Two hand latches, one on each side, hold the top of a pool cleaner to its base. When the cleaner is lifted full of water each carries 60 N upward. It must not let go under that load, yet open with a push of the thumb.

Datum: a 4 x 45 mm hinge pin that lies level in the base; "in" is towards the cleaner. The latch sits in a bay 36 mm wide, from 33 mm below the pin to 48 above, and may stand 10 mm out when shut, 16 when open. The base's wall lies about 5 mm in from the pin. The top's wall comes down in front of it, from 3.7 to 5.9 mm in, with a window 18 mm wide from 35 to 41 above the pin; behind it the base is open over the same width, but only from 34.4 to 38.6 above the pin. A coil spring, 8 mm across and 6.6 inside, pushes outward 18 mm below the pin with 7 N. Its outer end needs a seat 4.5 mm out.

Chlorinated water and grit. 40,000 a year.

A rocker does both jobs: the thumb presses the plate below the pin, and the hook above it swings out. The risk is the load. It acts 5.9 mm inside the pin, so on a level hook it would turn the latch open. Raking the hook's underside makes the load also pull inward, 35.6 mm above the pin. The balance lies at 5.9 / 35.6, or 9.4 degrees; I rake it 13, so lifting draws the hook in.

The hook is 15 mm wide and nearly 4 mm thick. At the plate it sees 60 × 10.4 = 624 N mm, about 16 MPa, which acetal carries well. Acetal also turns on the steel pin without grease.

The tip reaches 7.9 mm in. Ten degrees of travel bring it back to 1.7, clear of the wall. One rib meets the base when the latch is shut, another when it is pressed. A peg centres the spring, and two side ribs carry the eyes. Injection moulding takes two slides for the eyes and the raked face.

The model, in FreeCAD:

```python
"""Latch. A rocker about X: the paddle below the pin is pressed in, and the hook above it comes out.
The hook is raked so that the weight of the base draws it further in; its tip clears the sill by 0.5 on the way out."""

import math
import FreeCAD as App
import Part
from FreeCAD import Vector

DRAFT = 0.6
SEAM_SIDE = 110
WINDOW_Z = (97, 103)
BASE_Y = 136
LATCH_Y, LATCH_Z, LATCH_OPEN, LATCH_W, LATCH_FACE, LATCH_ENDS = 140.5, 62, 10, 35, (4.5, 7.5), (-30, 41)
HOOK_TIP, HOOK_RAKE, HOOK_HALF, STOP_HALF, STOP_Z = -7.9, 13, 7.5, 9.5, 20
LATCH_PIN = (4, 45)
LATCH_RIB = 3
SPRING_Z = -18
SPRING_D = 8
SPRING_WIRE = 0.7
BOTH = (1, -1)


def sin(angle):
    return math.sin(math.radians(angle))


def cos(angle):
    return math.cos(math.radians(angle))


def lean(depth, angle=DRAFT):
    """How far a face at that angle runs out over the depth."""
    return depth * math.tan(math.radians(angle))


def base_y(z):
    return BASE_Y - lean(SEAM_SIDE - z)


def latch_stop():
    """Where the stop rib ends, so that it meets the tub when the latch is pressed: its y and z."""
    z = LATCH_ENDS[0] + 3
    wall = base_y(LATCH_Z + z) - LATCH_Y
    return (wall - z * sin(LATCH_OPEN)) / cos(LATCH_OPEN), z


def tapered(outline, direction, angle):
    """Solid from a closed outline along the direction, narrowing by the angle."""
    end = outline.makeOffset2D(-lean(direction.Length, angle), join=2)
    end.translate(direction)
    return Part.makeLoft([outline, end], True, True)


def rounded_plate(width, bottom, top, y, r_bottom, r_top):
    """Outline in the XZ plane at y, with its own corner radius at the bottom and at the top."""
    x = width / 2
    b, t = r_bottom, r_top
    kb, kt = b * (1 - cos(45)), t * (1 - cos(45))

    def p(px, pz):
        return Vector(px, y, pz)

    return Part.Wire([
        Part.LineSegment(p(-x + b, bottom), p(x - b, bottom)).toShape(),
        Part.Arc(p(x - b, bottom), p(x - kb, bottom + kb), p(x, bottom + b)).toShape(),
        Part.LineSegment(p(x, bottom + b), p(x, top - t)).toShape(),
        Part.Arc(p(x, top - t), p(x - kt, top - kt), p(x - t, top)).toShape(),
        Part.LineSegment(p(x - t, top), p(-x + t, top)).toShape(),
        Part.Arc(p(-x + t, top), p(-x + kt, top - kt), p(-x, top - t)).toShape(),
        Part.LineSegment(p(-x, top - t), p(-x, bottom + b)).toShape(),
        Part.Arc(p(-x, bottom + b), p(-x + kb, bottom + kb), p(-x + b, bottom)).toShape(),
    ])


back, face = LATCH_FACE
sill, heel = WINDOW_Z[0] - LATCH_Z + 0.1, -2.5
root = sill + lean(heel - HOOK_TIP, HOOK_RAKE)

plate = rounded_plate(LATCH_W, LATCH_ENDS[0], LATCH_ENDS[1], back, 8, 3)
latch = tapered(plate, Vector(0, face - back, 0), 3)

# Hook with its lead-in
profile = [(back + 0.5, root), (heel, root), (HOOK_TIP, sill), (HOOK_TIP, sill + 0.9), (heel, root + 3.8), (back + 0.5, root + 4)]
for side in BOTH:
    outline = Part.makePolygon([Vector(0, y, z) for y, z in profile + profile[:1]])
    latch = latch.fuse(tapered(outline, Vector(side * HOOK_HALF, 0, 0), DRAFT))

# Ribs that meet the tub when the latch is shut and when it is pressed, and the spring's peg
for y, z in ((base_y(LATCH_Z + STOP_Z + 1.8) - LATCH_Y, STOP_Z), latch_stop()):
    outline = Part.makePolygon([
        Vector(-STOP_HALF, y, z),
        Vector(STOP_HALF, y, z),
        Vector(STOP_HALF, y, z + 1.8),
        Vector(-STOP_HALF, y, z + 1.8),
        Vector(-STOP_HALF, y, z),
    ])
    latch = latch.fuse(tapered(outline, Vector(0, back - y, 0), -DRAFT))
foot, out = Vector(0, back, SPRING_Z), Vector(0, -1, 0)
peg = Part.makeCone(SPRING_D / 2 - SPRING_WIRE - 0.1, SPRING_D / 2 - SPRING_WIRE - 0.5, 3, foot, out)
latch = latch.fuse(peg.cut(Part.makeCylinder(1.6, 3, foot, out)))

# Side ribs with the eyes for the pin
profile = [(back, -20), (back, sill - 1.5), (-1, 3.8), (-1.4, -3.7)]
for side in BOTH:
    x = side * (LATCH_W / 2 - 0.2)
    inward = Vector(-side, 0, 0)
    outline = Part.makePolygon([Vector(x, y, z) for y, z in profile + profile[:1]])
    rib = Part.Face(outline).extrude(inward * LATCH_RIB)
    rib = rib.fuse(Part.makeCylinder(LATCH_PIN[0] / 2 + 2, LATCH_RIB, Vector(x, 0, 0), inward))
    rib = rib.cut(Part.makeCylinder(LATCH_PIN[0] / 2 + 0.12, LATCH_RIB, Vector(x, 0, 0), inward))
    latch = latch.fuse(rib)

result = latch.removeSplitter()
Part.show(result)
```
